A deck cart for an underwater vehicle rolls on four castors that stand outside its frame, and pairs of these arms carry them; forty are needed a year. Measured from the cart's centreline, the frame's outer face is at 213 mm and the castor's centre at 332; its 92 mm square plate bolts up from below through M8 holes 69 mm apart both ways, with its top 170 mm above the floor, and one arm lies over each row of holes. Cart and vehicle weigh 166 kg and may stand on two opposite castors, whose wheels trail 40 mm any way, so one arm can take 880 N, and no arm may reach beyond 400 mm on a salty deck.

Each arm is a short cantilever: 880 N at 119 mm from the frame gives 105 N m, and the worst wheel angle 113. A 38 mm square T-slot profile in 6063-T6 has a section modulus of about 5,100 mm³, so it sees only 22 MPa. The section is chosen for its slots, not its strength.

The 8 mm slot underneath takes nuts for the castor's M8 bolts and for a corner bracket at the frame. The arm so needs no drilled holes, and the castor's bolts can be lined up before they are tightened.

The only work is two square saw cuts. At 166 mm the arm runs from the frame's face at 213 to 379, 1 mm past the castor plate's edge, so the plate is backed from its inner edge to its outer one. The inner end bears flat on the frame, which takes the push at the top of the joint. Anodising protects it from salt.

The part in CadQuery (millimetres):

```python
"""Outrigger. X runs outward along the arm from its middle, which lies 296 mm from the cart's centreline and 189 mm above the floor."""

import cadquery as cq

PROFILE = 38
SLOT_W = 8.2
SLOT_LIP = 3
SLOT_DEEP = 11.5
SLOT_ROOM = 18
PROFILE_CORE = 6.8
OUTRIGGER_L = 166


def sawn(length):
    face, lip, floor = PROFILE / 2, PROFILE / 2 - SLOT_LIP, PROFILE / 2 - SLOT_DEEP
    half = [(face + 1, SLOT_W / 2), (lip, SLOT_W / 2), (lip, SLOT_ROOM / 2), (SLOT_ROOM / 2 + 3, SLOT_ROOM / 2), (floor, floor - 3)]
    slot = (
        cq.Workplane("YZ", origin=(-length / 2, 0, 0))
        .polyline([*half, *[(x, -y) for x, y in reversed(half)]])
        .close()
        .extrude(length)
    )
    profile = (
        cq.Workplane("XY")
        .box(length, PROFILE, PROFILE)
        .edges("|X")
        .fillet(3)
        .faces(">X")
        .workplane(origin=(0, 0, 0))
        .hole(PROFILE_CORE)
        .faces(">X")
        .workplane(origin=(0, 0, 0))
        .rarray(PROFILE - 10, PROFILE - 10, 2, 2)
        .hole(2 * 2.2)
    )
    for angle in (0, 90, 180, 270):
        profile = profile.cut(slot.rotate((0, 0, 0), (1, 0, 0), angle))
    return profile


result = sawn(OUTRIGGER_L)
```
